This hub fixes a magnet ring to the central tube of a robot joint, so that a sensor can read the output's angle. Take the ring's front face as the datum, with distances rearward.

- Tube: 16.97 mm outside, with a sunk band 3 mm wide and 0.1 mm deep centred at 5.0 mm.
- Ring: 20 mm bore, 34 mm outside, 1.3 mm thick, glued on.
- The hub is slid along the tube until a gauge sets the ring's height, then locked. It must come off again for service.
- Sensor board: 21.2 mm hole, from 2.5 to 3.5 mm.
- Drive board: starts at 7.0 mm.
- In front, a faster hub turns with its face at −1.6 mm, in a pocket 31.8 mm across. Round the pocket its rim stands at −0.4 mm, under the ring's edge.
- Speed up to 40 rpm, no load but its own weight; 1,000 a year.

Height must be adjustable and then stay put, so I use a plain sleeve with two M1.6 set screws. They sit 90 degrees apart, which pushes the sleeve to one side of the tube and keeps it from rocking. They meet the tube's sunk band at 5.0 mm, so their marks don't stop the hub from sliding off.

The bore is 16.99 mm, 0.02 mm over the tube. The sleeve is 19.96 mm outside, which centres the ring and passes the sensor board with 0.6 mm all round. That leaves 1.5 mm of wall, about four turns of thread for each screw. The screws are 2 mm long and stand 0.4 mm out of the sleeve, so the sensor board goes on over them with only 0.2 mm to spare.

A flange 27 mm across and 1 mm thick carries the ring and stays 0.6 mm off the faster hub. The ring reaches out over the pocket's rim and clears it by 0.4 mm. The sleeve is 7.6 mm long and ends 0.4 mm short of the drive board.

It is turned from 6061-T6, with bore and ring seat cut in one chucking. A jig places the screw holes.

The model, in FreeCAD:

```python
"""Output encoder hub.

z = 0 is the flange's front face, 1 mm in front of the brief's datum, and z runs rearward.
"""

import FreeCAD as App
import Part
from FreeCAD import Vector
from math import hypot

PROJECTION = 14.5  # from the joint's output face to the outer ring of its main bearing
RING_L = 14.5
FLANGE_T = 3
HOUSING_L = 23
COVER_L = 14
LEAD = 0.3  # chamfer at seams, and lead-in of seats and spigots
FINE = 0.2  # broken edge
PILOT_PLAY = 0.03
GLUE_PLAY = 0.04  # on the diameter of bonded seats
SEAT_PLAY = 0.02  # on the diameter, between the sleeve and the tube
SET_D, SET_L = 1.6, 2  # ISO 4026
TUBE_BEARING = (17, 23, 4)  # 6703
TUBE_JOURNAL = TUBE_BEARING[0] - PILOT_PLAY  # the tube slides in a ball bearing in the joint's rear cover, so that cover lifts off
OUTPUT_TRACK = (20, 34)
TRACK_T = 1.3
READ_GAP, SENSOR_H = 0.3, 0.9
HUB_WALL = 1
OUTPUT_SEAT_D = 27
SET_ANGLES, SET_AT, COLLAR_END = [75, 165], 1.5, 3.1  # the output's hub is held by set screws, this far behind the encoder board
ENCODER_T = 1
BOARD_T = 1.6
BOARD_UNDER = 6.7
LINK_GAP = 3.5
RING_Z = PROJECTION
FLEX_Z = RING_Z + RING_L
HOUSING_Z = FLEX_Z + FLANGE_T
COVER_Z = HOUSING_Z + HOUSING_L
REAR_Z = COVER_Z + COVER_L
BOARD_TOP = REAR_Z - BOARD_UNDER
BOARD_Z = BOARD_TOP - BOARD_T
ENCODER_Z = BOARD_Z - LINK_GAP - ENCODER_T
TRACK_Z = ENCODER_Z - SENSOR_H - READ_GAP - TRACK_T
OUTPUT_HUB_Z = TRACK_Z - HUB_WALL
SET_Z = ENCODER_Z + ENCODER_T + SET_AT


def chamfered(section):
    """The corners of a half section, given as (radius, z) or (radius, z, chamfer)."""
    points = []
    for k, (r, z, *size) in enumerate(section):
        for other in (section[k - 1], section[(k + 1) % len(section)]) if size else ():
            share = size[0] / hypot(other[0] - r, other[1] - z)
            points.append((r + (other[0] - r) * share, z + (other[1] - z) * share))
        if not size:
            points.append((r, z))
    return points


def half_section(section):
    points = [Vector(r, 0, z) for r, z in chamfered(section)]
    return Part.Face(Part.makePolygon(points + points[:1]))


SLEEVE_BORE, SLEEVE_R = TUBE_JOURNAL + SEAT_PLAY, (OUTPUT_TRACK[0] - GLUE_PLAY) / 2
SLEEVE_L = ENCODER_Z + ENCODER_T + COLLAR_END - OUTPUT_HUB_Z
OUTPUT_HUB_SECTION = [
    (SLEEVE_BORE / 2, 0, LEAD), (OUTPUT_SEAT_D / 2, 0, FINE), (OUTPUT_SEAT_D / 2, HUB_WALL), (SLEEVE_R, HUB_WALL),
    (SLEEVE_R, SLEEVE_L, FINE), (SLEEVE_BORE / 2, SLEEVE_L, FINE)]

hub = half_section(OUTPUT_HUB_SECTION).revolve(Vector(0, 0, 0), Vector(0, 0, 1), 360)
hole = Part.makeCylinder(SET_D / 2, SET_L, Vector(SLEEVE_R, 0, SET_Z - OUTPUT_HUB_Z), Vector(-1, 0, 0))
for a in SET_ANGLES:
    hub = hub.cut(hole.rotated(Vector(0, 0, 0), Vector(0, 0, 1), a))

result = hub
Part.show(result)
```
